- Rear and side walls of an outdoor transfer switch, 12 kg in all, that one person hangs on a house wall.
- Datum: rear wall's outer face, middle of the box, cover's lower edge.
- House wall: four 8 mm screws at 267 x 675 mm, lower pair about 49 mm up once the box hangs. Rain runs down behind the box.
- Backplate, 7 kg loaded: four M6 studs at 238 x 441 mm, centred 26 mm right, 346.5 mm up, on bare metal, which earths it.
- Earth bar: two M5 studs 110 mm apart, centred 35 mm left, 617.5 mm up, on bare metal.
- Hood underside at 757.5 mm; floor 2.5 mm thick, top at 4 mm. Both have dimples 6 mm across, 0.7 mm high, 158 mm either side, at depths 32, 82 and 132 mm.
- Cover: 340 mm inside, inner face 159 mm forward.
- Rear conduit opening: 62.7 mm, 700 mm up.
- Type 3R, -30 to 40 °C. At most 2.5 kg. 3,000 a year.

The mass limit picks the metal. About 0.50 m² of 1.5 mm sheet weighs 0.50 x 1.5 x 2.68 = 2.0 kg in 5052 aluminium, against 5.9 kg in steel. It is laser cut, embossed, bent and powder coated, with the earth points masked.

Rear and sides are one folded sheet, so the upright corners have no seam to leak. At 338 mm wide it leaves the cover 1 mm a side. Flanges 18 mm wide turn in at top and bottom, with recesses for the dimples of hood and floor, which are spot welded there. The rear wall also turns in as a ledge under the floor's rear edge. It is only 326 mm wide at that end, which clears the corner bends and leaves slits for water to drain.

The keyholes, 16 and 8.5 mm, sit on pads embossed 3.5 mm, so rain can pass behind the box. The hexagon head of an 8 mm wall screw is up to 15 mm across corners, so a 14 mm eye would be 1 mm too small for it.

The knockout is sheared right through but for two ties 2 mm wide, and pressed back flush; the powder coat then covers the hairline. At 140 MPa in shear the ties give at 2 x 2 x 1.5 x 140 = 840 N, which a hammer gives. A disc only pushed out by 0.6 mm would be far too firm: the remaining 0.9 mm of sheet would hold it all round, it would take 3.14 x 62.7 x 0.9 x 140 = 25 kN to push out, and the wall would give way first. Long cut edges are broken 0.3 mm for the hands.

The part in FreeCAD (millimetres):

```python
"""Body. Rear and side walls in one sheet, with flanges for hood and floor; the rear wall turns in under the floor as a ledge."""

import math

import FreeCAD as App
import Part
from FreeCAD import Vector

HEIGHT = 759
COVER_W = 343
DEPTH = 164
SHEET, BEND_R = 1.5, 1.5
BEND_OUT = SHEET + BEND_R
EDGE_BREAK = 0.3  # on the cut edges that a hand meets
EMBOSS_D, EMBOSS_H = 38, 3.5
COVER_Y = EMBOSS_H - DEPTH
FRONT_Y = COVER_Y + SHEET
WALL_END = FRONT_Y + 0.3
COVER_PLAY = 1
BODY_W = COVER_W - 2 * (SHEET + COVER_PLAY)
REAR_W = BODY_W - 4 * BEND_OUT
FLOOR_Z, ROOF_Z = 4, HEIGHT - SHEET
FLOOR_T = 2.5
FLANGE_W, FLANGE_Y = 18, (-145, -20)
CORNER_CUT_Z = 727
SPOT_X = BODY_W / 2 - 11
SPOT_YS = (-32, -82, -132)
SPOT_PIT = 6.5
SPOT_H = 0.7
SPOTS = [(side * SPOT_X, y) for side in (-1, 1) for y in SPOT_YS]
MOUNT_W, MOUNT_H, MOUNT_Z = 267, 675, 41.5
MOUNTS = [(side * MOUNT_W / 2, MOUNT_Z + up) for side in (-1, 1) for up in (0, MOUNT_H)]
KEYHOLE_D, KEYHOLE_SLOT, KEYHOLE_L = 16, 8.5, 24  # the eye passes a hexagon head 15 across corners
KNOCKOUT_D, KNOCKOUT_Z = 62.7, 700
KNOCKOUT_TIE, KNOCKOUT_GAP = 2, 0.1  # the gap stands for the shear line, which is pressed shut
PLATE_STUD_D = 6
EARTH_STUD_D = 5
PLATE_X = 26
PLATE_Y = 346.5
STUD_W, STUD_H = 238, 441
PLATE_STUDS = [(PLATE_X + i * STUD_W / 2, PLATE_Y + j * STUD_H / 2) for i in (-1, 1) for j in (-1, 1)]
EARTH_X = -35
EARTH_Y = 617.5
EARTH_STUD_PITCH = 110
EARTH_STUDS = [(EARTH_X + side * EARTH_STUD_PITCH / 2, EARTH_Y) for side in (-1, 1)]


def discs(d, places, start, end):
    """Cylinders along y from start to end, at places (x, z)."""
    return [Part.makeCylinder(d / 2, end - start, Vector(x, start, z), Vector(0, 1, 0)) for x, z in places]


def embosses(start):
    """Cones along y that narrow by 45 degrees, at the mounts."""
    return [
        Part.makeCone(EMBOSS_D / 2 + EMBOSS_H, EMBOSS_D / 2, EMBOSS_H, Vector(x, start, z), Vector(0, 1, 0))
        for x, z in MOUNTS
    ]


def obround(start, end, w, along):
    """A slot of width w between two centres, start below end."""
    side, up = Vector(w / 2, 0, 0), Vector(0, 0, w / 2)
    wire = Part.Wire([
        Part.makeLine(start + side, end + side),
        Part.Arc(end + side, end + up, end - side).toShape(),
        Part.makeLine(end - side, start - side),
        Part.Arc(start - side, start - up, start + side).toShape(),
    ])
    return Part.Face(wire).extrude(along)


def folded(middle, along, t=SHEET, r=BEND_R):
    """A sheet of thickness t that is bent at right angles along a middle line, with the inside radius r."""
    normal = Vector(along).normalize()
    ways = [(b - a).normalize() for a, b in zip(middle, middle[1:])]
    corners = []
    for side in (1, -1):
        row = []
        for point, before, after in zip(middle, ways[:1] + ways, ways + ways[-1:]):
            corner = point + normal.cross(before + after) * (side * t / 2 / (1 + before.dot(after)))
            turn = side * before.cross(after).dot(normal)
            if abs(turn) < 1e-6:
                row.append((corner, 0))
            else:
                row.append((corner, r if turn > 0 else r + t))
        corners += row[::side]

    edges = []
    for i, (corner, radius) in enumerate(corners):
        following, next_radius = corners[(i + 1) % len(corners)]
        back = (corners[i - 1][0] - corner).normalize()
        onward = (following - corner).normalize()
        if radius:
            crown = corner + (back + onward) * (radius * (1 - math.sqrt(0.5)))
            edges.append(Part.Arc(corner + back * radius, crown, corner + onward * radius).toShape())
        edges.append(Part.makeLine(corner + onward * radius, following - onward * next_radius))
    return Part.Face(Part.Wire(edges)).extrude(along)


def is_cut_edge(edge):
    """The long edges at the front of the side walls, and at the ends of the flanges, the rear wall and the ledge."""
    c = edge.CenterOfMass
    if edge.Length <= FLANGE_W:
        return False
    if c.y < FLANGE_Y[0] - 1:
        return True
    return abs(c.x) < BODY_W / 2 - FLANGE_W + 0.01 and (c.z > ROOF_Z - 0.01 or c.y < -FLANGE_W + 0.01)


x, t = (BODY_W - SHEET) / 2, SHEET / 2
ledge = FLOOR_Z - FLOOR_T - t

# Side walls and rear wall
low, high = FLOOR_Z + BEND_OUT, ROOF_Z - BEND_OUT
walls = folded(
    [Vector(-x, WALL_END, low), Vector(-x, -t, low), Vector(x, -t, low), Vector(x, WALL_END, low)],
    Vector(0, 0, high - low),
)
rear = folded(
    [Vector(-REAR_W / 2, -t, ROOF_Z), Vector(-REAR_W / 2, -t, ledge), Vector(-REAR_W / 2, -FLANGE_W, ledge)],
    Vector(REAR_W, 0, 0),
)
body = walls.fuse(rear).removeSplitter()

corner_cut = Part.Face(Part.makePolygon([
    Vector(-BODY_W, WALL_END, CORNER_CUT_Z),
    Vector(-BODY_W, FLANGE_Y[0], high),
    Vector(-BODY_W, WALL_END, ROOF_Z),
    Vector(-BODY_W, WALL_END, CORNER_CUT_Z),
])).extrude(Vector(2 * BODY_W, 0, 0))
body = body.cut(corner_cut)

# Flanges with their weld spots
flanges, spots, pits = [], [], []
for z, inward in ((FLOOR_Z, 1), (ROOF_Z, -1)):
    for side in (-1, 1):
        middle = [
            Vector(side * x, FLANGE_Y[0], z + inward * BEND_OUT * 2),
            Vector(side * x, FLANGE_Y[0], z + inward * t),
            Vector(side * (BODY_W / 2 - FLANGE_W), FLANGE_Y[0], z + inward * t),
        ]
        flanges.append(folded(middle, Vector(0, FLANGE_Y[1] - FLANGE_Y[0], 0)))
    for sx, sy in SPOTS:
        way = Vector(0, 0, inward)
        spots.append(Part.makeCylinder(SPOT_PIT / 2, SPOT_H, Vector(sx, sy, z + inward * SHEET), way))
        pits.append(Part.makeCylinder(SPOT_PIT / 2, SPOT_H, Vector(sx, sy, z), way))
body = body.multiFuse(flanges).removeSplitter()
body = body.multiFuse(spots).cut(pits).removeSplitter()

body = body.makeChamfer(EDGE_BREAK, [edge for edge in body.Edges if is_cut_edge(edge)])

# Embossed mounts with keyholes
body = body.multiFuse(embosses(0)).cut(embosses(-SHEET))
for mx, mz in MOUNTS:
    eye, top = mz - (KEYHOLE_L - KEYHOLE_D) / 2, mz + (KEYHOLE_L - KEYHOLE_SLOT) / 2
    body = body.cut(discs(KEYHOLE_D, [(mx, eye)], 0, EMBOSS_H))
    body = body.cut(obround(Vector(mx, 0, eye), Vector(mx, 0, top), KEYHOLE_SLOT, Vector(0, EMBOSS_H, 0)))

# Knockout, sheared through but for two ties, and stud holes
knockout = [(0, KNOCKOUT_Z)]
shear = discs(KNOCKOUT_D, knockout, -SHEET, 0)[0].cut(discs(KNOCKOUT_D - 2 * KNOCKOUT_GAP, knockout, -SHEET, 0))
ties = Part.makeBox(2 * KNOCKOUT_D, SHEET, KNOCKOUT_TIE, Vector(-KNOCKOUT_D, -SHEET, KNOCKOUT_Z - KNOCKOUT_TIE / 2))
body = body.cut(shear.cut(ties))
body = body.cut(discs(PLATE_STUD_D, PLATE_STUDS, -SHEET, 0) + discs(EARTH_STUD_D, EARTH_STUDS, -SHEET, 0))

result = body.removeSplitter()
Part.show(result)
```
